The motor end of a small spur gearbox needs a plate that locates the motor, the gear pins and the tail of the output shaft.

Measure from the motor's front face on its axis, z towards the output, y up.
- Motor: boss 8 mm across and 2 mm high; two M2.5 threads on a 9.5 mm radius at 130° and 310°. Its 7.35 mm pinion starts at z = 2.6.
- Pins, 2 × 20 mm, start at z = 0, at (8.95, 0.94), (1.58, 6.10) and (-8.05, 1.90), and are held here. Their gears' rear faces run at z = 3.8, 6.7 and 9.6. The first wheel is 12.7 mm across.
- Shaft tail at (0, -7), in a bush 4.5 mm outside and 3 mm long that ends at z = 3.5; load up to 44 N.
- The front plate's inner face is at z = 17.5. Its three M2 screws lie on a 15 mm radius at 90°, 218° and 322° and reach back to z = 12.
- A sleeve, 37 mm outside and 36 mm inside, starts at z = 3.5.

Yearly need: 6,000.

Every feature rises from one flat disc in the same direction, so this is a natural die casting. Zinc fills the slim pillars, and 6,000 a year pays for the die.

The disc is 3.5 mm thick, and that whole depth grips the pressed pins. Three pillars, 4 mm at the top and 14 mm tall, set the distance to the front plate. They are tapped M2 to 6.5 mm; the screws use 5.5 mm. Their uneven angles allow only one way of assembly.

Pedestals of 0.15, 3.05 and 5.95 mm hold each gear at its level with 0.15 mm of play. A low ring, 35.75 mm across, centres the sleeve.

The motor screws are countersunk from inside, because the first wheel sweeps over the edge of one head, only 0.3 mm above the face.

The tightest spot is between the 8 mm motor register and the bush seat: 7 - 4 - 2.25 = 0.75 mm of metal. Both are therefore cut to size after casting, in one set-up with the pin holes.

The part in build123d (millimetres):

```python
"""Gearbox rear plate. z = 0 is the front plate's outer face, so the motor's front face lies at z = -22; z runs towards the output."""

from math import acos, atan2, cos, degrees, dist, radians, sin, tan
from build123d import *

UP = (Align.CENTER, Align.CENTER, Align.MIN)


def polar(radius, angle, centre=(0, 0)):
    return centre[0] + radius * cos(radians(angle)), centre[1] + radius * sin(radians(angle))


def bearing(start, end):
    return degrees(atan2(end[1] - start[1], end[0] - start[0]))


GEARBOX_D, GEARBOX_L = 37, 22
SHAFT_OFFSET = 7
OUTPUT = (0, -SHAFT_OFFSET)
FRONT_T = 4.5
REAR_T = 3.5
REAR_FACE = REAR_T - GEARBOX_L
SLEEVE_WALL, SLEEVE_PLAY = 0.5, 0.25
SPIGOT_D = GEARBOX_D - 2 * SLEEVE_WALL - SLEEVE_PLAY
RING_H, RING_W = 1.2, 1.2  # centres the sleeve on the rear plate
PILLAR_D, PILLAR_THREAD = 4, 6.5
PILLARS = [polar(15, angle) for angle in (90, 218, 322)]  # uneven, so the plates go together one way only
PEDESTAL_D = 4
DRAFT = 1.5
TAIL_BUSH_D = 4.5
PIN_D = 2
M25_HOLE = 2.7
LEAD_IN = 0.3
MODULE = 0.5
PINION_TEETH, FAST_TEETH, SLOW_TEETH, OUTPUT_TEETH = 12, 24, 30, 36
FAST_WHEEL = 2.4
LEVEL_GAP = 0.5
GEAR_PLAY = 0.15
FIRST_Z = REAR_FACE + 0.3
SECOND_Z = FIRST_Z + FAST_WHEEL + LEVEL_GAP
THIRD_Z = SECOND_Z + FAST_WHEEL + LEVEL_GAP
FAST_CENTRES, SLOW_CENTRES, OUTPUT_CENTRES = (MODULE * (PINION_TEETH + z) / 2 for z in (FAST_TEETH, SLOW_TEETH, OUTPUT_TEETH))
FIRST_PIN = polar(FAST_CENTRES, 6)  # raised, so that the front plate's pedestal for this pin clears the output gear
SECOND_PIN = polar(FAST_CENTRES, 145, FIRST_PIN)
SPAN = dist(OUTPUT, SECOND_PIN)
THIRD_PIN = polar(OUTPUT_CENTRES, bearing(OUTPUT, SECOND_PIN) + degrees(acos((OUTPUT_CENTRES**2 + SPAN**2 - SLOW_CENTRES**2) / (2 * OUTPUT_CENTRES * SPAN))), OUTPUT)
GEAR_PINS = [FIRST_PIN, SECOND_PIN, THIRD_PIN]
MOTOR_CLOCK = -15  # the motor's turn about its axis, which brings its screws to 130 and 310 degrees
MOTOR_BOSS_D = 8
MOTOR_SCREW_R = 9.5
MOTOR_SCREW_ANGLES = (145, 325)
MOTOR_SCREWS = [polar(MOTOR_SCREW_R, angle + MOTOR_CLOCK) for angle in MOTOR_SCREW_ANGLES]
SUNK = 2.24  # ISO 10642: head over thread diameter


def turned(points):
    """A half section (radius, z) to revolve about z."""
    with BuildSketch(Plane.XZ) as section:
        Polygon(*points, align=None)
    return section.sketch


def rear_plate_casting():
    slope, ring = tan(radians(DRAFT)), SPIGOT_D / 2
    with BuildPart() as plate:
        revolve(turned([(MOTOR_BOSS_D / 2 - 0.5, -GEARBOX_L), (GEARBOX_D / 2 - LEAD_IN - slope * REAR_T, -GEARBOX_L), (GEARBOX_D / 2 - slope * REAR_T, LEAD_IN - GEARBOX_L),
                        (GEARBOX_D / 2, REAR_FACE), (ring, REAR_FACE), (ring - LEAD_IN / 2, REAR_FACE + RING_H), (ring - RING_W, REAR_FACE + RING_H),
                        (ring - RING_W - LEAD_IN / 2, REAR_FACE), (MOTOR_BOSS_D / 2 - 0.7, REAR_FACE)]), Axis.Z)
        with BuildSketch(Plane.XY.offset(-FRONT_T)):
            with Locations(*PILLARS):
                Circle(PILLAR_D / 2)
        extrude(amount=REAR_FACE + FRONT_T, taper=-1)
        for (x, y), gear_z in zip(GEAR_PINS, (FIRST_Z, SECOND_Z, THIRD_Z)):
            high = gear_z - GEAR_PLAY - REAR_FACE
            with Locations((x, y, REAR_FACE)):
                Cone(PEDESTAL_D / 2 + slope * high, PEDESTAL_D / 2, high, align=UP)
    return plate.part


with BuildPart() as plate:
    add(rear_plate_casting())
    Hole(MOTOR_BOSS_D / 2)
    with Locations(*GEAR_PINS):
        Hole(PIN_D / 2)
    with Locations((*OUTPUT, REAR_FACE)):
        CounterSinkHole(TAIL_BUSH_D / 2, (TAIL_BUSH_D + LEAD_IN) / 2, counter_sink_angle=90)
    with Locations(*[(x, y, REAR_FACE) for x, y in MOTOR_SCREWS]):
        CounterSinkHole(M25_HOLE / 2, SUNK * 2.5 / 2, counter_sink_angle=90)
    with Locations(*[(x, y, -FRONT_T) for x, y in PILLARS]):
        Hole(2 / 2, PILLAR_THREAD)

result = plate.part
```
